Design the arm that carries a small toy camera under a drone and lets it tilt. Datum: tilt axis along x, camera's middle at x = 0, y forward, z up.

- The camera swings within radius 19.8 of the axis and is 34 wide.
- On its +x side is a pivot, 4.5 across, ending at x = 23 under a screw with a 6.5 flange. A rubber ring round its root needs a flat face at x = 18.3 to rub on.
- A pin, 3.2 across, 7.6 from the axis, reaches x = 19.4. With the camera level it lies 22.5° below straight back. Stop it there and after 45° of downward tilt.
- A cap, 24 across, bore 21.9, meets you at x = 21.5. Three nubs reach in to radius 10.7, 0.8 to 1 beyond that seam.
- Above, a plate at z = 25.1 has rails along y: 18.2 apart, 1.8 high, over lips 14.6 apart. Stop at y = 11.1, catch 22 behind.

Allow for 1 N in a knock. 100,000 a year.

The yoke holds the camera from one side only, so the pivot, the friction ring and the stop all sit in one barrel, 24 mm across. It is moulded in ABS and painted.

From the barrel a flat arm runs round behind the camera to a post that rises and reaches forward over it. Both stay 20.9 mm from the axis, about 1 mm clear of the swinging case. Behind the case both are 2.2 mm thick. A knock of 1 N at the camera's middle bends the arm, 11 mm high, by up to 27 N mm at its elbow, or under 4 MPa.

On top is a foot 18 mm wide, 22 mm long and 1.6 mm thick on a 14 mm neck. It slides in the rails with 0.1 mm a side, and its leading corners are cut off.

In the barrel, a 4.7 mm bore carries the pivot, and a curved slot ends the pin's travel at both limits. A spigot, 21.8 mm across with a 0.2 mm groove, takes the cap's nubs. The mould parts through the barrel's axis, and two slides form its inside and its rubbing face.

The model, in CadQuery:

```python
"""Yoke."""

from math import cos, degrees, radians, sin, tan
import cadquery as cq

DRAFT = 1
PLAY = 0.1  # a side, between mouldings
LOWER = -1
FOOT_W = 18
FOOT_L = 22
FOOT_T = 1.6
FOOT_NECK_W = 14
FOOT_CHAMFER = 0.8
BARREL_D = 24
BARREL_X = 18.3
BARREL_SEAM = 21.5
BARREL_WALL = 1.1
BARREL_SPIGOT_L, BARREL_RING, BARREL_RING_AT = 2.6, 0.2, 1
JOURNAL_D = 4.5
JOURNAL_END = 23
TILT, STOP_R, STOP_D = 45, 7.6, 3.2
YOKE_CLEAR, YOKE_T, YOKE_H, YOKE_ARM_X, YOKE_ELBOW = 20.9, 2.2, 11, 19.9, 5
YOKE_TOP, YOKE_LEAN = 25, 0.6


def turned(profile):
    """Revolves a polygon given in the XZ plane about the X axis."""
    return cq.Workplane("XZ").polyline(profile).close().revolve(360, (0, 0, 0), (1, 0, 0))


def arc_slot(plane, r, middle, arc, width):
    """The outline of a slot along an arc about the plane's origin."""
    def at(radius, angle):
        return radius * cos(radians(angle)), radius * sin(radians(angle))

    start, end, inner, outer = middle - arc / 2, middle + arc / 2, r - width / 2, r + width / 2
    return (
        plane.moveTo(*at(outer, start))
        .threePointArc(at(outer, middle), at(outer, end))
        .tangentArcPoint(at(inner, end), relative=False)
        .threePointArc(at(inner, middle), at(inner, start))
        .tangentArcPoint(at(outer, start), relative=False)
        .close()
    )


def foot_flange(neck, sole):
    """The flange of a foot between those heights, with its leading corners cut off."""
    plan = cq.Sketch().rect(FOOT_W, FOOT_L).vertices(">Y").chamfer(FOOT_CHAMFER)
    return cq.Workplane("XY", origin=(0, 0, neck)).placeSketch(plan).extrude(sole - neck, taper=DRAFT)


def over_flange(neck, way, height):
    """The room beside a foot's neck, in which the rails' lips run; it dips into the flange's leading end as a ramp."""
    width, end = (FOOT_W - FOOT_NECK_W) / 2 + 2 * PLAY, FOOT_L / 2 + 2 * PLAY
    profile = [(-end, 0), (FOOT_L / 2 - 2 * FOOT_CHAMFER, 0), (end, -FOOT_CHAMFER - PLAY), (end, height), (-end, height)]
    return (
        cq.Workplane("YZ", origin=(FOOT_NECK_W / 2, 0, 0))
        .polyline([(y, neck + way * z) for y, z in profile])
        .close()
        .extrude(width)
        .mirror("YZ", union=True)
    )


def barrel_ring():
    """(radius, distance from the seam) over the groove in the yoke's spigot, and the nubs of the barrel's cap in it."""
    r, crest = BARREL_D / 2 - BARREL_WALL, BARREL_RING_AT
    return [(r, 0), (r, crest - 0.7), (r - BARREL_RING, crest - 0.2), (r - BARREL_RING, crest), (r, crest + 0.4)]


def barrel_hollow():
    """The inside of the yoke's barrel: round the hub, the bore of the pivot and the slot that ends the tilt."""
    inside, floor, bore = BARREL_D / 2 - 2 * BARREL_WALL, BARREL_X + BARREL_WALL, JOURNAL_D / 2 + PLAY
    hollow = turned([(BARREL_X, 0), (BARREL_X, bore), (JOURNAL_END, bore), (JOURNAL_END, bore + 1.3), (floor, bore + 1.4),
                     (floor, inside - 0.1), (BARREL_SEAM + BARREL_SPIGOT_L, inside), (BARREL_SEAM + BARREL_SPIGOT_L, 0)])
    slot = arc_slot(cq.Workplane("YZ", origin=(BARREL_X, 0, 0)),
                    STOP_R, 180, TILT - 2 * degrees(PLAY / STOP_R), STOP_D + 2 * PLAY).extrude(BARREL_WALL)
    return hollow.union(slot)


r, back, neck_top, half = BARREL_D / 2, -YOKE_CLEAR - YOKE_T, YOKE_TOP - FOOT_T, FOOT_NECK_W / 2
middle = back + YOKE_T / 2

# rises behind the camera and reaches forward over it
outside, inside = (back + YOKE_LEAN, neck_top), (YOKE_LEAN - YOKE_CLEAR, YOKE_CLEAR)
post = (
    cq.Workplane("YZ", origin=(-FOOT_W / 2, 0, 0))
    .polyline([(-YOKE_CLEAR, 0), inside, (FOOT_L / 2, YOKE_CLEAR), (FOOT_L / 2, neck_top), outside, (back, 0)])
    .close()
    .extrude(FOOT_W)
    .edges(cq.selectors.NearestToPointSelector((0, *outside)))
    .fillet(YOKE_ELBOW + YOKE_T)
    .edges(cq.selectors.NearestToPointSelector((0, *inside)))
    .fillet(YOKE_ELBOW)
)
post = post.intersect(
    cq.Workplane("XZ", origin=(0, FOOT_L, 0))
    .polyline([(half + 0.4, 0), (half, YOKE_CLEAR), (half, neck_top), (-half, neck_top), (-half, YOKE_CLEAR), (-half - 0.4, 0)])
    .close()
    .extrude(3 * FOOT_L)
)

end = BARREL_SEAM + BARREL_SPIGOT_L
barrel = turned([(BARREL_X, 0), (BARREL_X, r - 0.4), (BARREL_X + 0.4, r), (BARREL_SEAM - 0.4, r), (BARREL_SEAM, r - 0.4),
                 *[(BARREL_SEAM + x, radius) for radius, x in barrel_ring()],
                 (end - 0.3, r - BARREL_WALL), (end, r - BARREL_WALL - 0.3), (end, 0)])

# from the barrel round the back of the camera
bend = YOKE_ELBOW + YOKE_T / 2
path = (
    cq.Workplane("XY")
    .moveTo(-half - 0.4, middle)
    .lineTo(YOKE_ARM_X - bend, middle)
    .tangentArcPoint((YOKE_ARM_X, middle + bend), relative=False)
    .lineTo(YOKE_ARM_X, -r / 2)
    .wire()
)
root, tip = YOKE_T / 2, YOKE_T / 2 - YOKE_H / 2 * tan(radians(DRAFT))
arm = (
    cq.Workplane("YZ", origin=(-half - 0.4, middle, 0))
    .polyline([(-root, 0), (-tip, -YOKE_H / 2), (tip, -YOKE_H / 2), (root, 0), (tip, YOKE_H / 2), (-tip, YOKE_H / 2)])
    .close()
    .sweep(path)
)
arm = arm.cut(  # draft on its end
    cq.Workplane("XZ")
    .polyline([(-half - 0.4, 0), (-half, YOKE_CLEAR), (-FOOT_W, 0), (-half, -YOKE_CLEAR)])
    .close()
    .extrude(-back + 1)
)

windows = (
    cq.Workplane(cq.Plane((0, 0, YOKE_TOP), (1, 0, 0), (0, 0, -1)))
    .pushPoints([(-half / 2 + 0.4, 0), (half / 2 - 0.4, 0)])
    .rect(half - 2.4, FOOT_L - 3)
    .extrude(YOKE_TOP - YOKE_CLEAR - 1.6, taper=DRAFT)
)

result = (
    barrel.union(arm)
    .union(post)
    .union(foot_flange(neck_top, YOKE_TOP))
    .cut(over_flange(neck_top, LOWER, PLAY))
    .cut(windows)
    .cut(barrel_hollow())
)
```
